Near its front edge, a robot's domed roof needs a support that also holds it down. Measure from the centre of an M4 thread in the front face of an upright metal lip.

1. The lip is the bent-down edge of a level plate, whose top is 13 mm above the datum and runs rearward.
2. The roof is 3 mm ABS. Its underside is about 42 mm above the datum at the lip's face, and falls 16° forward and 7° outward. The surface is supplied as a file.
3. The screw is driven from the front.
4. The roof's place may vary by 0.5 mm against the lip.
5. Load: 100 N down or up from people leaning on the roof or pulling at it.
6. No fixing may show on the roof. Outdoors, 0 to 40 °C.
7. Needed: 100 a year.

A push down and a pull up take different ways through this block. Its foot stands on the level plate, so a leaning hand is carried in compression and the screw sees little of it. A 5 mm tab hangs down in front of the lip, and the M4 screw through it holds the roof against lifting.

The top follows the dome's underside and is bonded there, so nothing shows outside. It is 24 mm wide and 23 mm long: 100 N over about 550 mm² is 0.18 MPa.

The tab's hole is 5.5 mm, which gives the screw 0.75 mm of play all round for the roof's tolerance.

I print it in PA12. The sloping, doubly curved top would otherwise need a mould or machining on several axes, for 100 pieces.

The part in build123d (millimetres):

```python
"""Brow block right, drawn where it sits on the robot: x to the robot's right, y forward, z up.

The brief's datum, the thread's centre in the lip's front face, is at (146, 570, 429).
"""

import math
from functools import cache
from build123d import *

X, Y, Z = Vector(1, 0, 0), Vector(0, 1, 0), Vector(0, 0, 1)
ADD, CUT, KEEP = Mode.ADD, Mode.SUBTRACT, Mode.INTERSECT
wall = 3
dome_r, dome_cross_r, dome_y, dome_z = 1600, 1200, 126, 546
brow_xs, brow_z, brow_y, brow_reach = (-146, 0, 146), 429, 570, (5, 24, 5)  # three blocks in a row hold the roof's front to the lip, each by one screw; this is the right one, k = 2
top_z = 442


def facing(at, way, x=None):
    """The plane through a point whose normal is way."""
    way = Vector(way)
    return Plane(at, x_dir=x or (Y if abs(way.normalized().X) > 0.9 else X - way.normalized() * way.normalized().X), z_dir=way)


def across(x):
    return Plane.YZ.offset(x)  # sketch in (y, z), normal +x


def athwart(y):
    return Plane.XZ.offset(-y)  # sketch in (x, z), normal -y


def outline(points, grow=0):
    """A face through points (u, v) or (u, v, corner radius), grown all round."""
    corners = [Vector(p[0], p[1]) for p in points]
    turn = math.copysign(1, sum(a.cross(b).Z for a, b in zip(corners, corners[1:] + corners[:1])))
    runs = []
    for a, b, c, p in zip(corners[-1:] + corners, corners, corners[1:] + corners[:1], points):
        u, v = (b - a).normalized(), (c - b).normalized()
        b = b + (u + v).cross(Z) * (turn * grow / (1 + u.dot(v)))
        if len(p) > 2 and p[2]:
            r = p[2] + grow * turn * math.copysign(1, u.cross(v).Z)
            half = math.acos(u.dot(v)) / 2
            runs.append((b - u * r * math.tan(half), b + (v - u).normalized() * r * (1 / math.cos(half) - 1), b + v * r * math.tan(half)))
        else:
            runs.append((b,))
    edges = []
    for run, following in zip(runs, runs[1:] + runs[:1]):
        if len(run) == 3:
            edges.append(Edge.make_three_point_arc(*run))
        if (following[0] - run[-1]).length > 1e-6:
            edges.append(Edge.make_line(run[-1], following[0]))
    return Face(Wire(edges))


def prism(plane, points, depth, mode=ADD, grow=0):
    extrude(plane * outline(points, grow), amount=depth, dir=plane.z_dir, mode=mode)


def rods(points, way, d, length, mode=ADD):
    """Cylinders that start at the points and run along way."""
    with Locations(*[facing(p, way).location for p in points]):
        Cylinder(d / 2, length, align=(Align.CENTER, Align.CENTER, Align.MIN), mode=mode)


def holes(points, way, d, depth):
    rods(points, way, d, depth, CUT)


@cache
def dome(inset):
    """All that lies under the roof's crown: an arc across, swept on a larger one along."""
    r, half = dome_cross_r - inset, 290
    edge_z, along = dome_z - dome_cross_r + math.sqrt(r * r - half * half), Axis((0, dome_y, dome_z - dome_r), -X)
    with BuildPart(mode=Mode.PRIVATE) as p:
        with BuildSketch(athwart(dome_y), mode=Mode.PRIVATE) as section:
            with BuildLine():
                ThreePointArc((-half, edge_z), (0, dome_z - inset), (half, edge_z))
                Polyline((half, edge_z), (half, 300), (-half, 300), (-half, edge_z))
            make_face()
        revolve(section.sketch.rotate(along, -16), along, 40)
    return p.part


k = 2

x, front = brow_xs[k], brow_y + brow_reach[k]
with BuildPart() as p:
    prism(across(x - 12), [(brow_y - 18, top_z), (brow_y, top_z), (brow_y, brow_z - 7), (front, brow_z - 7), (front, 500), (brow_y - 18, 500)], 24)
    add(dome(wall + 0.05), mode=KEEP)
    holes([(x, brow_y, brow_z)], Y, 5.5, brow_reach[k])

result = p.part
```
